This gear turns the tool spindle of a robot's wrist. It runs in grease behind seals. Heights are taken on the spindle's axis, upward from the common apex of the two gears.
- Pinion: 14 teeth, module 2, 20°, axes at 30°; ratio 24 to 14; play 0.08
- Tooth face 7, outer end at 69.2
- Spindle: seat 25.01, bore 18, key 3 × 3 × 10 standing 1.2 out
- Bearings 25 × 37 × 7 directly below 56.2 and above 72.2; only their inner rings may be touched
- Housing bore 54
- Up to 16 N m, reversing, with no play on the spindle
- 300 a year

Grease keeps rust away, so the steel is chosen for its teeth: 16MnCr5, turned, with 24 milled teeth, case-hardened 0.5 deep. The core stays tough. After hardening the bore is ground.

No play on the spindle calls for a shrink fit. The bore is 24.98 on a 25.01 seat, which presses with about 35 MPa and holds 0.13 × 35 × π × 25² × 16 / 2 = 71 N m. The broached keyway is a second safeguard.

The hub is 16 long and fills the space between the bearings, so it also spaces their inner rings. It is 32 thick and drops to 30 at both ends, clear of the outer rings. The teeth reach 52 across, 1 mm inside the housing's bore.

CAD program (CadQuery, mm):

```python
"""Bevel wheel. z runs up the spindle's axis, and the common apex of the two gears lies at z = -121.24."""

import math
import cadquery as cq


def sin(angle):
    return math.sin(math.radians(angle))


def cos(angle):
    return math.cos(math.radians(angle))


def tan(angle):
    return math.tan(math.radians(angle))


def polar(radius, angle):
    return radius * cos(angle), radius * sin(angle)


def journal(bearing):
    return bearing[0] + 0.01  # k5


PLATFORM_R = 70
B6805 = (25, 37, 7)
KEY_3 = (3, 3, 10, 1.8)
PRESS = 0.03
INPUT_LEAN = 30
BEVEL_MODULE, BEVEL_PINION, BEVEL_WHEEL, BEVEL_FACE, BEVEL_BACKLASH = 2, 14, 24, 7, 0.08  # 0.04 modules, 11 minutes of arc at the tool, set by a shim that moves the pinion along its axis
PINION_CONE = math.degrees(math.atan2(sin(INPUT_LEAN), BEVEL_WHEEL / BEVEL_PINION + cos(INPUT_LEAN)))
WHEEL_CONE = INPUT_LEAN - PINION_CONE
WHEEL_APEX = -PLATFORM_R / tan(INPUT_LEAN)
WHEEL_HEEL = -52
WHEEL_TOE = WHEEL_HEEL - BEVEL_FACE
UPPER_BEARING_Z = -49
LOWER_BEARING_Z = -72


def bevel_diameter(z, height):
    """Diameter at z of the cone that lies so many modules above the pitch cone."""
    reach = BEVEL_MODULE * BEVEL_WHEEL / 2 / sin(WHEEL_CONE)
    return 2 * (z - WHEEL_APEX) * tan(WHEEL_CONE + math.degrees(math.atan(height * BEVEL_MODULE / reach)))


WHEEL_BORE = journal(B6805) - PRESS  # shrunk on, it holds 70 N m without its key
BORE_EDGE = 0.3
WHEEL_FOOT = LOWER_BEARING_Z + B6805[2]
BEVEL_WHEEL_BLANK = [  # (diameter, z), up the outside and down the bore
    (30, WHEEL_FOOT),
    (32, WHEEL_FOOT + 1),
    (32, WHEEL_TOE),
    (bevel_diameter(WHEEL_TOE, 1), WHEEL_TOE),
    (bevel_diameter(WHEEL_HEEL, 1), WHEEL_HEEL),
    (32, WHEEL_HEEL),
    (32, UPPER_BEARING_Z - 1),
    (30, UPPER_BEARING_Z),
    (WHEEL_BORE + 2 * BORE_EDGE, UPPER_BEARING_Z),
    (WHEEL_BORE, UPPER_BEARING_Z - BORE_EDGE),
    (WHEEL_BORE, WHEEL_FOOT + BORE_EDGE),
    (WHEEL_BORE + 2 * BORE_EDGE, WHEEL_FOOT),
]


def keyway_reach(key, d):
    return d / 2 + key[1] - key[3] + 0.2


def keyway(key, d):
    """Broaches a hub's keyway on its +x side."""
    return cq.Workplane("XY").box(keyway_reach(key, d), key[0], 1000, centered=(False, True, True))


def flank(module, teeth, backlash):
    """Radius and half angle of a 20 degree involute tooth gap: at the root, and at three places from the start of the flank to just past the tip."""
    pitch = module * teeth / 2
    base, root, tip = pitch * cos(20), pitch - 1.25 * module, pitch + 1.05 * module

    def half_gap(radius):
        roll = math.acos(min(base / radius, 1))
        tooth = (math.pi / 2 - backlash / 2 / module) / teeth + tan(20) - math.radians(20) - math.tan(roll) + roll
        return 180 / teeth - math.degrees(tooth)

    start = max(base, root + 0.2 * module)
    return [(radius, half_gap(radius)) for radius in (root, start, 0.55 * start + 0.45 * tip, tip)]


def bevel_flank(z):
    """The same for a straight bevel gear, from its back cone onto the plane at z."""
    virtual = BEVEL_WHEEL / cos(WHEEL_CONE)
    return [(bevel_diameter(z, radius / BEVEL_MODULE - virtual / 2) / 2, angle / cos(WHEEL_CONE)) for radius, angle in flank(BEVEL_MODULE, virtual, BEVEL_BACKLASH)]


def tooth_gap(points, z):
    left, right = ([polar(radius, side * angle) for radius, angle in points] for side in (1, -1))
    return (
        cq.Workplane("XY", origin=(0, 0, z))
        .moveTo(*left[3])
        .threePointArc(left[2], left[1])
        .lineTo(*left[0])
        .lineTo(*right[0])
        .lineTo(*right[1])
        .threePointArc(right[2], right[3])
        .lineTo(points[3][0] + 0.5, 0)
        .close()
        .val()
    )


def bevel_gaps():
    gap = cq.Solid.makeLoft([tooth_gap(bevel_flank(z), z) for z in (WHEEL_TOE, WHEEL_HEEL)], True)
    return (
        cq.Workplane("XY")
        .polarArray(0, 180 / BEVEL_WHEEL, 360, BEVEL_WHEEL)
        .eachpoint(lambda loc: gap.moved(loc))
    )


wheel = (
    cq.Workplane("XZ")
    .polyline([(d / 2, z) for d, z in BEVEL_WHEEL_BLANK])
    .close()
    .revolve(360, (0, 0), (0, 1))
    .cut(keyway(KEY_3, B6805[0]))
    .cut(bevel_gaps())
)

result = wheel
```
